- A hand knob that tightens the bed belt of a small printer by drawing a stud forward.
- The stud is M5 with 0.8 mm pitch. It does not turn, and it stands 50 mm out of a flat plastic bar through a 5.5 mm hole.
- The knob bears on that bar and turns a standard M5 nut, 8 mm across flats and 4.7 mm high. Two more such nuts lock it and need room on the stud.
- Pull in the stud: 60 N, steady.
- The stud's axis is 40 mm above the table, and fingers must get round the knob.
- Set by hand in fine steps, indoors, a few times a year.
- Yearly need: 20.

Fingers need a grip, but the bar needs only a small bearing face. The knob is therefore 29 mm across at the grip, which leaves 25.5 mm to the table, and 15 mm at the neck. Round the 5.5 mm bore the neck presses on the bar with 60 / 153 mm² = 0.4 MPa.

Twelve grooves round the rim make the lobes. Turning by one lobe moves the stud 0.8 / 12 = 0.07 mm, which is fine enough for a belt.

The nut sits in a hexagonal pocket 8.2 mm across and 3 mm deep in the outer end. It stands 1.7 mm proud, so the next nut locks against metal. At 24 mm long, the knob leaves stud enough for all three.

It is printed in PETG, standing on its neck. The flank from neck to grip widens 7 mm over 7 mm of height, which is 45° and needs no support.

The part in build123d (millimetres):

```python
"""Belt knob."""

from build123d import *

M5 = 5.5
KNOB_D, KNOB_L, KNOB_NECK, KNOB_LOBES = 29, 24, 15, 12
ADD = Mode.ADD
CUT = Mode.SUBTRACT
X, Y, Z = Vector(1, 0, 0), Vector(0, 1, 0), Vector(0, 0, 1)
AXES = {"x": (Plane.YZ, X), "y": (Plane.XZ, Y), "z": (Plane.XY, Z)}
ORIGIN = [(0, 0)]


def sweep_along(axis, sketch, span, mode):
    """Extrudes a sketch over a span of the axis; the sketch's u and v are the other two axes in their order."""
    plane, way = AXES[axis]
    extrude(Pos(way * min(span)) * (plane * sketch), amount=max(span) - min(span), dir=way, mode=mode)


def rounds(axis, points, d, span, mode=ADD):
    with BuildSketch() as sketch:
        with Locations(*points):
            Circle(d / 2)
    sweep_along(axis, sketch.sketch, span, mode)


def holes(axis, points, d, span):
    rounds(axis, points, d, span, CUT)


def hexagons(axis, points, across, span, mode=CUT, turn=0):
    with BuildSketch() as sketch:
        with Locations(*points):
            RegularPolygon(across / 2, 6, major_radius=False, rotation=turn)
    sweep_along(axis, sketch.sketch, span, mode)


def turned(profile, at=Location(), mode=ADD):
    """Revolves (radius, z) points about the z axis of a place."""
    with BuildSketch(Plane.XZ) as sketch:
        Polygon(*profile, align=None)
    add(at * Solid.revolve(sketch.sketch.face(), 360, Axis.Z), mode=mode)


with BuildPart() as knob:
    turned([(0, 0), (KNOB_NECK / 2, 0), (KNOB_NECK / 2, 8), (KNOB_D / 2, 15), (KNOB_D / 2, KNOB_L - 3), (KNOB_D / 2 - 3, KNOB_L), (0, KNOB_L)])
    holes("z", [p.position for p in PolarLocations(KNOB_D / 2 + 0.5, KNOB_LOBES)], 4, (8, KNOB_L))
    holes("z", ORIGIN, M5, (0, KNOB_L))
    hexagons("z", ORIGIN, 8.2, (KNOB_L - 3, KNOB_L))

result = knob.part
```
